Two equal jaws lock a rod by leaning outward until they bind on it. Each holds 7.5 kN static in one direction. Datum: the plane between them, at pivot level.
- Rod: hardened steel, 32 h8, clean, axis 51 mm up, square to that plane.
- Socket: flat wall 16.25 mm out, 32.4 mm wide, floor 3.8 mm down. The foot pushes outward on the wall.
- Surroundings: 60.4 mm bore up to 77 mm; from 82 mm a coil spring leaves 43 mm.
- Two springs, 18 mm across and 20.5 mm long, at 89 and 110 mm, part the jaws with 92 N each.
- Release: a cone with its flank at 20° to the axis presses the tip inward, 132.5 mm up and 11 mm out.
- Lean: 1.2° gripping, 0.4° free, 4.5° at most. The idle jaw must not trap load.

Make 1000 a year.

At 7.5 kN the rod turns the jaw with 7500 × 51 = 383 N m. Two lands in the bore, about 10 mm apart at their centres of pressure, answer with 38 kN each. That calls for a strong metal that runs well on hardened steel: high-tensile brass CW704R (manganese bronze), with a 500 MPa yield. It is listed as phosphor bronze, the nearest grade in strength.

The profile is milled from flat bar on two faces and tumbled. The lands are bored last. A square 32.06 mm bore lets the rod run free; a second, 31.9 mm at 2.5°, leaves lands that wrap the leaning rod.

The eye is 54 mm wide and up to 21 mm thick, its back shaped to the room at full lean. The foot's back is crowned to 40 mm radius, so it rolls on the wall. Below 20 mm the inner face tapers away, which lets the idle jaw follow.

The arm is 28 mm wide, which leaves 4.5 mm on either side of each 19 mm spring pocket, level with its centre. The nose is crowned to 100 mm radius for the cone.

The part in CadQuery (millimetres):

```python
"""Jaw. A flat profile with a shaped back. Origin: on the inner face, level with the pivot."""

import cadquery as cq
from math import cos, radians, sin, sqrt, tan

ROD_D = 32
EDGE = 0.5
SHELL_CORE_D = 60.4
SEAM = 0.3
JAW_T = 21  # at the eye
JAW_ARM = 51  # pivot to rod axis
JAW_TILT = 1.2  # degrees at which the springs hold it on the rod
STOP_TILT = 4.5  # the eye meets the sleeve: only without a rod, or when 0.2 has worn off each land
FREE_BORE = ROD_D + 0.06
LAND_FROM, LAND_TO = 0.5, 15.5  # the length of bore that bears
LAND_ANGLE, LAND_BORE = 2.5, ROD_D - 0.1  # the eye stretches to the rod's size at full load, and the lands then lie flat and wrap it
BORE_RELIEF_D = 34.5
PIVOT_X = (LAND_FROM + LAND_TO) / 2
FOOT_T, FOOT_W, FOOT_L = 16, 32, 3.5
FOOT_CROWN, FOOT_WIDEST = 40, -2  # the foot's back rolls on the wall of the socket
NECK_Z, RAMP_Z = 6, 26
RIDGE_Z = 20  # below it the feet stand up to 1.9 apart: the idle jaw rides with the loaded rod and back, so no load stays locked in
EYE_W, EYE_LOW, EYE_TOP = 54, 38, 70
ARM_W, ARM_LOW, ARM_TOP = 28, 79, 110  # the walls beside the spring pockets carry the cam's force if air comes on while the rod is loaded
HAUNCH_Z = 14
TIP_W, TIP_Z = 8, 139.5
OUTLINE_R, BLEND_R = 10.5, 8
ARM_ROOM_R, BROW_LOW, BROW_TOP = 21, 74.5, 79.5  # about the cartridge's axis, with the jaw at its stop: 0.65 clear of the return spring
NOSE_R, NOSE_Z, NOSE_CROWN = 10, 132.5, 100  # where the cam bears, with 40 MPa at most on an unloaded rod
NOSE_LOW = 115
POCKET_D = 19
POCKET_Z = (89, 110)
FOOT_PLAY = 0.25  # between each clamped foot and its wall
CAM_ANGLE = 20  # greased; even dry it can't lock itself below a friction coefficient of 0.36. New jaws close in the last 5 mm of stroke
SPREAD_D = 18
SPREAD_L = 20.5
POCKET_DEPTH = [round(SPREAD_L / 2 - (z - SPREAD_D / 2) * sin(radians(JAW_TILT)), 2) for z in POCKET_Z]


def rocked(tilt, slid=0):
    """A jaw that has rocked outward about its pivot, and slid outward."""
    return cq.Location((PIVOT_X + slid, 0, 0), (0, 1, 0), tilt) * cq.Location((-PIVOT_X, 0, 0))


def on_arc(centre, radius, z):
    """The outer point of an upright arc at height z."""
    return centre[0] + sqrt(radius**2 - (z - centre[1]) ** 2), z


JAW_FLANK = [(FOOT_W / 2, -FOOT_L), (FOOT_W / 2, HAUNCH_Z), (EYE_W / 2, EYE_LOW), (EYE_W / 2, EYE_TOP),
             (ARM_W / 2, ARM_LOW), (ARM_W / 2, ARM_TOP), (TIP_W / 2, TIP_Z)]
JAW_OUTLINE = [*JAW_FLANK, *((-y, z) for y, z in reversed(JAW_FLANK))]
ROOM = rocked(STOP_TILT, FOOT_PLAY).inverse
ROOM_OUTLINE = [(SHELL_CORE_D / 2, -2 * FOOT_L), (SHELL_CORE_D / 2, BROW_LOW), (ARM_ROOM_R, BROW_TOP), (ARM_ROOM_R, TIP_Z + 2)]
CROWN_CENTRE = (FOOT_T - FOOT_CROWN, FOOT_WIDEST)
TOE, CROWN, NECK = (on_arc(CROWN_CENTRE, FOOT_CROWN, z) for z in (-FOOT_L, (NECK_Z - FOOT_L) / 2, NECK_Z))
NOSE_CENTRE = (NOSE_R - NOSE_CROWN * cos(radians(CAM_ANGLE)), NOSE_Z - NOSE_CROWN * sin(radians(CAM_ANGLE)))
NOSE_ROOT, NOSE_MID, NOSE_TIP = (on_arc(NOSE_CENTRE, NOSE_CROWN, z) for z in (NOSE_LOW, (NOSE_LOW + TIP_Z + 1) / 2, TIP_Z + 1))

inner = cq.Plane((0, 0, 0), (0, 0, 1), (-1, 0, 0))
relief_floor = cq.Plane((LAND_TO + EDGE, 0, 0), (0, 0, 1), (1, 0, 0))
slant = cq.Plane((PIVOT_X, 0, JAW_ARM), (0, 1, 0), (cos(radians(LAND_ANGLE)), 0, sin(radians(LAND_ANGLE))))

outline = (
    cq.Workplane("YZ")
    .polyline(JAW_OUTLINE)
    .close()
    .extrude(JAW_T)
    .edges("|X")
    .filter(lambda e: round(e.Center().z, 3) in (HAUNCH_Z, ARM_LOW))
    .fillet(OUTLINE_R)
)

# Seen from the side: the crowned foot, and the relief that parts the two feet
side = (
    cq.Workplane("XZ")
    .moveTo(*NECK)
    .lineTo(JAW_T, RAMP_Z)
    .lineTo(JAW_T, TIP_Z)
    .lineTo(0, TIP_Z)
    .lineTo(0, RIDGE_Z)
    .lineTo((RIDGE_Z + FOOT_L) * tan(radians(LAND_ANGLE)), -FOOT_L)
    .lineTo(*TOE)
    .threePointArc(CROWN, NECK)
    .close()
    .extrude(EYE_W, both=True)
    .edges(cq.selectors.NearestToPointSelector((NECK[0], 0, NECK[1])))
    .fillet(BLEND_R)
)

# The back of eye, brow and arm
back = (
    cq.Workplane("YZ")
    .polyline([(0, ROOM_OUTLINE[0][1]), *ROOM_OUTLINE, (0, ROOM_OUTLINE[-1][1])])
    .close()
    .revolve(360, (0, 0), (0, 1))
    .edges(cq.selectors.NearestToPointSelector((0, 0, BROW_TOP)))
    .fillet(BLEND_R)
)
back = cq.Workplane(obj=back.val().moved(ROOM))

# The nose
nose = (
    cq.Workplane("YZ")
    .moveTo(*NOSE_ROOT)
    .lineTo(ARM_W, NOSE_ROOT[1])
    .lineTo(ARM_W, NOSE_TIP[1])
    .lineTo(*NOSE_TIP)
    .threePointArc(NOSE_MID, NOSE_ROOT)
    .close()
    .revolve(360, (0, 0), (0, 1))
)

jaw = outline.intersect(side).intersect(back).cut(nose)

# The square bore lets the rod run free; toward the outer face it is relieved
jaw = jaw.cut(cq.Workplane(relief_floor).center(JAW_ARM, 0).circle(BORE_RELIEF_D / 2).extrude(JAW_T))
for face, size in ((inner, LAND_FROM), (relief_floor, EDGE)):
    jaw = (
        jaw.copyWorkplane(cq.Workplane(face))
        .pushPoints([(JAW_ARM, 0)])
        .cskHole(FREE_BORE, FREE_BORE + 2 * size, 90, JAW_T / 2)
    )

# The slanted bore leaves two lands that grip the rod when the jaw tilts
jaw = jaw.cut(cq.Workplane(slant).circle(LAND_BORE / 2).extrude(JAW_T, both=True))

for z, depth in zip(POCKET_Z, POCKET_DEPTH):
    jaw = jaw.copyWorkplane(cq.Workplane(inner)).pushPoints([(z, 0)]).hole(POCKET_D, depth)
jaw = (
    jaw.faces("<X")
    .edges("%CIRCLE")
    .filter(lambda e: abs(e.radius() - POCKET_D / 2) < 1e-4)
    .chamfer(SEAM)
)

result = jaw
```
